Inside a hydraulic unit, a coil spring round a steel tube loads a ring piston. This piece holds the spring's upper end on the tube. Datum: the tube axis at the face that the spring presses on, z up.

- Tube: 59.95 mm outside where the seat slides on.
- Circlip: for a 60 mm shaft, 68.6 mm outside, its lower face at z = 6.
- Spring: 83 mm inside, 96 mm outside, to be kept central. It presses with 350 N, and about 1.1 kN if compressed solid.
- A 3 mm dip rod passes parallel to the tube, 50.4 mm from the axis.
- The surrounding jacket has a 108 mm bore.
- Air with some oil mist.
- 400 a year.

The seat turns a wide spring load into a narrow one on the circlip. It is a stepped ring, 12 mm high, turned from heavy 6061-T6 tube so that little metal is cut away.

The upper step is 96 mm across, the same as the spring, and 6 mm thick. Its edge is 48 mm from the axis and the dip rod's near side is at 48.9 mm, so the rod passes with 0.9 mm to spare. A larger flange filling the jacket would block it.

The lower step, 82 mm across and 6 mm long, enters the spring with 0.5 mm clearance all round and centres it. It also lengthens the bore to 12 mm, which keeps the seat square on the tube.

The bore is 60.2 mm. It slides over the tube by hand while the spring is held down and the circlip goes on. Nothing here rubs in service, so the aluminium is left bare.

The model, in OpenSCAD:

```openscad
// Spring seat.

$fn = 180;

TUBE_SEAT = 60;
SPRING_PILOT = 82;
SPRING_D = 96;
SPRING_SEAT_T = 6;

lead = 0.5;       // chamfer of the outer corners
bore_lead = 0.3;  // chamfer of the bore

pilot_r = SPRING_PILOT / 2;
spring_r = SPRING_D / 2;
bore_r = (TUBE_SEAT + 0.2) / 2;

// Half the section of the turned piece
module section() {
    polygon([
        // outside: the spring pilot, then the flange
        [pilot_r - lead, -SPRING_SEAT_T],
        [pilot_r, -SPRING_SEAT_T + lead],
        [pilot_r, 0],
        [spring_r - lead, 0],
        [spring_r, lead],
        [spring_r, SPRING_SEAT_T - lead],
        [spring_r - lead, SPRING_SEAT_T],
        // inside: the tube seat
        [bore_r + bore_lead, SPRING_SEAT_T],
        [bore_r, SPRING_SEAT_T - bore_lead],
        [bore_r, -SPRING_SEAT_T + bore_lead],
        [bore_r + bore_lead, -SPRING_SEAT_T]
    ]);
}

rotate_extrude() section();
```
